We need the rail that joins a front and a rear upright at the top of a test machine's base. The uprights are 40 x 40 slotted profile (slot 8), 605 mm long, with 520 mm clear between them. M8 button heads sit in their slots; the key reaches them through holes 20 and 60 mm above the rail's underside. A 15 mm deck lies on top, 80 mm above that underside, held by M8 slot nuts at places that differ from left to right. On one side a 30 kg cabinet hangs from M8 slot nuts 60 mm above the underside, 60 and 460 mm from the front end. Two such rails, without diagonal braces, take a 150 N push along their length at deck height. Dry workshop, hands touch it. Four a year.

Nuts must go in at places that differ from side to side, so I use slotted profile rather than a drilled bar: 40 x 80, aluminium 6063, standing upright. It fills the 80 mm up to the deck and has slots at 20 and 60 mm on both faces.

The height also makes the corner stiff. Ignoring any help lower down, the push gives 150 N x 0.605 m = 91 N m, or 23 N m at each of four rail ends. Two end screws 40 mm apart carry that as about 570 N each, which is little for M8. A 40 x 40 rail would have a single screw in the middle of its end.

The stock is sawn to 520 mm. Both cores, 6.8 mm as extruded, are tapped M8, 20 mm deep, at each end, so no brackets are needed. The outer edges of the cuts are broken by 0.2 mm.

The model, in build123d:

```python
"""Upper side rail. Its length runs along z from 0, its height along y; the underside lies at y = -40, the deck at y = 40."""

from functools import cache
from build123d import *

PROFILE, PROFILE_EDGE, CORE_D = 40, 4, 6.8
SLOT_W, SLOT_LIP, SLOT_ROOM, SLOT_WALL, SLOT_DEEP = 8.2, 4.5, 20, 7, 12.3
VOID, VOID_AT = 5.5, 14.75  # hollow corners
HALF = PROFILE / 2
FRAME_D = 600
SPAN_D = FRAME_D - 2 * PROFILE
RAIL_THREAD = 20
X = Vector(1, 0, 0)
Z = Vector(0, 0, 1)
DOWN = (Align.CENTER, Align.CENTER, Align.MAX)
BRUSHED = 0.2


def facing(at, z, x=None):
    return Plane(origin=at, z_dir=z, x_dir=x).location


def on_top(points, z):
    return [Pos(x, y, z) for x, y in points]


def underneath(points, z):
    return [facing((x, y, z), -Z, X) for x, y in points]


def drill(places, d, depth):
    with Locations(*places):
        Cylinder(d / 2, depth, align=DOWN, mode=Mode.SUBTRACT)


def slot_points():
    floor = SLOT_ROOM / 2 - (SLOT_DEEP - SLOT_WALL)
    side = [(SLOT_W / 2, 1), (SLOT_W / 2, -SLOT_LIP), (SLOT_ROOM / 2, -SLOT_LIP), (SLOT_ROOM / 2, -SLOT_WALL), (floor, -SLOT_DEEP)]
    return [(-x, y) for x, y in side] + side[::-1]


@cache
def profile_section(cells):
    """40 x 40, or with two cells 40 x 80."""
    cores = [(k - (cells - 1) / 2) * PROFILE for k in range(cells)]
    slots = [Pos(0, cells * HALF), Rot(0, 0, 180) * Pos(0, cells * HALF)] + [Pos(0, y) * Rot(0, 0, a) * Pos(0, HALF) for y in cores for a in (90, -90)]
    with BuildSketch() as section:
        RectangleRounded(PROFILE, cells * PROFILE, PROFILE_EDGE)
        with Locations(*slots):
            Polygon(*slot_points(), align=None, mode=Mode.SUBTRACT)
        with Locations(*[(0, y) for y in cores]):
            Circle(CORE_D / 2, mode=Mode.SUBTRACT)
        with GridLocations(2 * VOID_AT, 2 * (VOID_AT + cores[-1]), 2, 2):
            RectangleRounded(VOID, VOID, 1.5, mode=Mode.SUBTRACT)
        if cells == 2:
            web = [(17.5, 7.5), (11, 7.5), (4.5, 14), (-4.5, 14), (-11, 7.5), (-17.5, 7.5)]
            Polygon(*web, *[(-x, -y) for x, y in web], align=None, mode=Mode.SUBTRACT)
    return section.sketch


cells = 2
length = SPAN_D

cores = [(0, (k - (cells - 1) / 2) * PROFILE) for k in range(cells)]
with BuildPart() as rail:
    extrude(profile_section(cells), length)
    chamfer([edge for end in rail.faces().filter_by(Plane.XY) for edge in end.outer_wire().edges()], BRUSHED)
    drill(on_top(cores, length) + underneath(cores, 0), 8, RAIL_THREAD)

result = rail.part
```
